Cables have to cross above each drive wheel of our robot without ever touching the tyre. Design the carrier; with one over each wheel, we need 1000 a year.

It rests on two 12 mm posts, 240 mm apart along the robot, each with an M5 thread in its top. Take the point midway between the post tops as datum. The wheel's axle is 116 below it, and the tyre is 200 in diameter and 50 wide, its middle 8 inboard. The wheel can rise by 6 mm.

A side cover stands 37 outboard, and the top cover's underside is 27 above. Up to seven cables lie side by side, 3 to 9 mm thick and 40 mm in all. They must stay put while the robot shakes over floor joints, and come out singly for repair.

A tray with upturned sides holds the cables in one layer and is stiff enough to span the posts. I fold it from 2 mm aluminium sheet, laser-cut, and tumble it so that no burr can cut a cable.

It lies directly on the post tops, which leaves 10 mm over the tyre at its highest. The outside width is 66 mm, 4 short of the side cover; the 62 inside takes 40 mm of cable with room to lift one out. The sides are 22 high, well above the thickest cable and 5 below the top cover.

At 280 mm long it reaches 40 beyond the tyre at each end, so a sagging cable comes down clear of the wheel.

Nine slots of 3 x 8 mm, in three rows 80 apart, take cable ties. Two 5.5 mm holes fit the posts.

The model, in CadQuery:

```python
"""Cable channel. Carries the loom over a drive wheel, and keeps it off the tyre."""

import cadquery as cq

CLEAR = {3: 3.4, 4: 4.5, 5: 5.5, 6: 6.6, 8: 9, 10: 11, 12: 13.5}  # ISO 273 clearance holes
CHANNEL = (66, 280, 22)
CHANNEL_T = 2
CHANNEL_R = 2  # inside the bends
CHANNEL_POST_Y = 120
TIE_SLOT = (3, 8)
TIE_PITCH = 80

inside = (
    cq.Workplane("XY", origin=(0, 0, CHANNEL_T))
    .box(CHANNEL[0] - 2 * CHANNEL_T, CHANNEL[1], CHANNEL[2], centered=(True, True, False))
    .edges("|Y and <Z")
    .fillet(CHANNEL_R)
)
holes = (
    cq.Workplane("XY")
    .pushPoints([(0, -CHANNEL_POST_Y), (0, CHANNEL_POST_Y)])
    .circle(CLEAR[5] / 2)
    .extrude(CHANNEL_T)
)
slots = (
    cq.Workplane("XY")
    .rarray(CHANNEL[0] / 3, TIE_PITCH, 3, 3)
    .slot2D(TIE_SLOT[1], TIE_SLOT[0], 90)
    .extrude(CHANNEL_T)
)
channel = (
    cq.Workplane("XY")
    .box(*CHANNEL, centered=(True, True, False))
    .edges("|Y and <Z")
    .fillet(CHANNEL_R + CHANNEL_T)
    .cut(inside)
    .cut(holes)
    .cut(slots)
)

result = channel
```
